Between a universal joint and a piston rod, a block must let the joint turn 20° each way about the rod while carrying 3.5 kN along it. Take the joint's centre as datum, with distances along the rod's axis. Two 12 × 28 × 8 mm angular-contact bearings have their outer end faces at 38 and 64 mm. Two cheeks, 36 mm wide, lie against the block with their inner faces 40 mm apart; each brings M4 screws at 44 and 58 mm, 12 mm to each side of the axis, and 4 mm dowels at 51 mm, 14 mm to each side. The cheeks' bores must line up. The block may not reach closer to the joint than 38 mm. Twelve a year.

The bearings and cheeks leave a compact block, 36 × 40 × 26 mm, milled from C45.

Each end has a seat 8 mm deep, bored to 27.98 mm so that the outer ring is a press fit. A 10 mm web with a 22 mm bore stays between them and takes the thrust in both directions.

The dowels sit at the web's height for a reason: there the bore leaves 1 mm of metal beside them, while a 28 mm seat would cut into them. Their holes are reamed right through the block in one pass, which lines up the two cheeks. Each cheek's pair carries half the load: 1,750 N / 25 mm² = 70 MPa in shear.

The M4 threads are 7 mm deep and stop short of the bearing seats.

The model, in FreeCAD:

```python
"""Swivel block."""

import FreeCAD as App
import Part
from FreeCAD import Vector

PITCH = {2.5: 0.45, 3: 0.5, 4: 0.7, 5: 0.8, 6: 1, 8: 1.25, 10: 1.5}  # ISO coarse threads
TAP_DRILL = {2.5: 2.05, 3: 2.5, 4: 3.3, 5: 4.2, 6: 5, 8: 6.8, 10: 8.5}
LEAD_IN = 0.5  # chamfer of seats and spigots
CHEEK_SCREW = 4
CHEEK_TAP = 7
FORK_GAP = 20  # joint centre to the inside of a leg cheek
FORK_R = 18
HEAD_FORK = (38, 64, (44, 58), 12)
FORK_DOWEL_X, FORK_CHEEK_DOWEL = 14, (4, 10, 4.5)  # between the rows of screws, blind in the cheek
SEAT_BEARING = (12, 28, 8)  # 7001 angular contact: bore, outside, width
SWIVEL_BORE, SWIVEL_SEAT = 22, SEAT_BEARING[1] - 0.02  # between the swivel's two 7001 bearings, and their press seats


def blind_hole(origin, normal, d, depth):
    return Part.makeCylinder(d / 2, depth, origin, -normal)


def drill_depth(size, depth):
    return depth + 3 * PITCH[size]


def tapped_hole(origin, normal, size, depth):
    return [
        blind_hole(origin, normal, size, depth),
        blind_hole(origin, normal, TAP_DRILL[size], drill_depth(size, depth)),
    ]


def seat(origin, normal, d, depth):
    """A bore with its lead-in."""
    return [
        Part.makeCone(d / 2 + LEAD_IN, d / 2, LEAD_IN, origin, -normal),
        blind_hole(origin, normal, d, depth),
    ]


def fork_cheek_screws(fork):
    return [(x, -row) for row in fork[2] for x in (-fork[3], fork[3])]


def fork_cheek_dowels(fork):
    return [(x, -sum(fork[2]) / 2) for x in (-FORK_DOWEL_X, FORK_DOWEL_X)]


def fork_places(points, sides=(-1, 1)):
    """Where a cheek's holes meet the sides of its block."""
    return [(Vector(x, side * FORK_GAP, -row), Vector(0, side, 0)) for x, row in points for side in sides]


bottom, top = HEAD_FORK[:2]
block = Part.makeBox(2 * FORK_R, 2 * FORK_GAP, top - bottom, Vector(-FORK_R, -FORK_GAP, bottom))
block = block.cut(Part.makeCylinder(SWIVEL_BORE / 2, top - bottom, Vector(0, 0, bottom)))

holes = []
for z, normal in ((top, Vector(0, 0, 1)), (bottom, Vector(0, 0, -1))):
    holes += seat(Vector(0, 0, z), normal, SWIVEL_SEAT, SEAT_BEARING[2])
for origin, normal in fork_places(fork_cheek_screws(HEAD_FORK)):
    holes += tapped_hole(origin, normal, CHEEK_SCREW, CHEEK_TAP)
for origin, normal in fork_places(fork_cheek_dowels(HEAD_FORK), (1,)):
    holes.append(blind_hole(origin, normal, FORK_CHEEK_DOWEL[0], 2 * FORK_GAP))
for hole in holes:
    block = block.cut(hole)

result = block.removeSplitter()
Part.show(result)
```
